An oil damper pushes on a swinging arm through this cross pin, with up to 1,160 N. The arm's walls are 1.5 mm thick and 25.9 mm over their outsides, with 4.3 mm holes in which the pin turns. The damper's end fitting, a brass piece 7.5 mm wide with a 4.05 mm cross hole, sits midway between them and must stay there. On the clip's side an acetal sleeve, 7.5 mm long with a 4.2 mm bore, fills the gap between fitting and wall but for 0.2 mm, and backs the fitting while the pin is pressed in. The arm is hinged between the walls of a base channel of the same sheet, 29.5 mm over its outsides, with 0.3 mm of play a side. Even with the arm folded, this pin's head and clip stay above those walls.

The pin goes in from one side after the damper has been laid in place, and must then stay in for good. Yearly need: 30,000, for indoor use.

Bending decides this pin. The load enters in the middle and leaves at walls 24.4 mm apart, centre to centre: 580 N × 10.3 mm / 6.28 mm³ = 950 MPa in a 4 mm shank. It is therefore 42CrMo4 hardened to 44 HRC, with about 1,250 MPa yield.

Steel that hard can't be riveted over at assembly, hence a DIN 6799 E-clip in a 3.2 mm groove. Head, groove and knurl are all formed soft, before hardening and nickel plating. Plating can charge steel this hard with hydrogen, which cracks it under load, so the pins are baked overnight at about 200 °C straight after plating.

A knurl 4.15 mm across and 7 mm long sits at mid-grip. It passes the arm's 4.3 mm holes but bites 0.05 mm a side into the fitting's 4.05 mm eye, which keeps the damper central and makes the pin turn in the steel walls. The grip is 26.4 mm, so 0.5 mm of end play keeps head and clip from pinching the arm. The clip's groove is 0.65 mm wide for a 0.6 mm clip, with 1 mm of pin beyond it.

The model, in FreeCAD:

```python
"""Rod pin."""

import FreeCAD as App
import Part
from FreeCAD import Vector

SHEET = 1.5
BASE_W = 29.5
ARM_PLAY = 0.3  # a side
ARM_W = BASE_W - 2 * (SHEET + ARM_PLAY)
PIN_D = 4
HEAD_D, HEAD_H, HEAD_RIM = 6.5, 1.3, 0.4
KNURL_D = 4.15
KNURL_L = 7
CLIP_SEAT = 3.2
CLIP_T = 0.6
CLIP_SEAT_W, CLIP_END = CLIP_T + 0.05, 1  # its groove, and the pin's end beyond it
END_PLAY = 0.5  # of a clipped pin in its channel
ROD_GRIP = ARM_W + END_PLAY
EDGE = 0.3


def pin(length):
    """Head and shank; the head stands on z = 0."""
    rise = HEAD_H - HEAD_RIM
    dome_r = ((HEAD_D / 2) ** 2 + rise**2) / (2 * rise)
    dome = Part.makeSphere(dome_r, Vector(0, 0, HEAD_H - dome_r))
    head = Part.makeCylinder(HEAD_D / 2, HEAD_H).common(dome)
    shank = Part.makeCylinder(PIN_D / 2, length, Vector(0, 0, -length))
    return head.fuse(shank).removeSplitter()


grip = ROD_GRIP

knurl = Part.makeCylinder(KNURL_D / 2, KNURL_L, Vector(0, 0, -(grip + KNURL_L) / 2))

groove_base = Vector(0, 0, -grip - CLIP_SEAT_W)
groove = Part.makeCylinder(PIN_D / 2, CLIP_SEAT_W, groove_base).cut(
    Part.makeCylinder(CLIP_SEAT / 2, CLIP_SEAT_W, groove_base)
)

body = pin(grip + CLIP_SEAT_W + CLIP_END)
end = min(body.Faces, key=lambda f: f.CenterOfMass.z)
body = body.makeChamfer(EDGE, end.Edges)

result = body.fuse(knurl).cut(groove).removeSplitter()
Part.show(result)
```
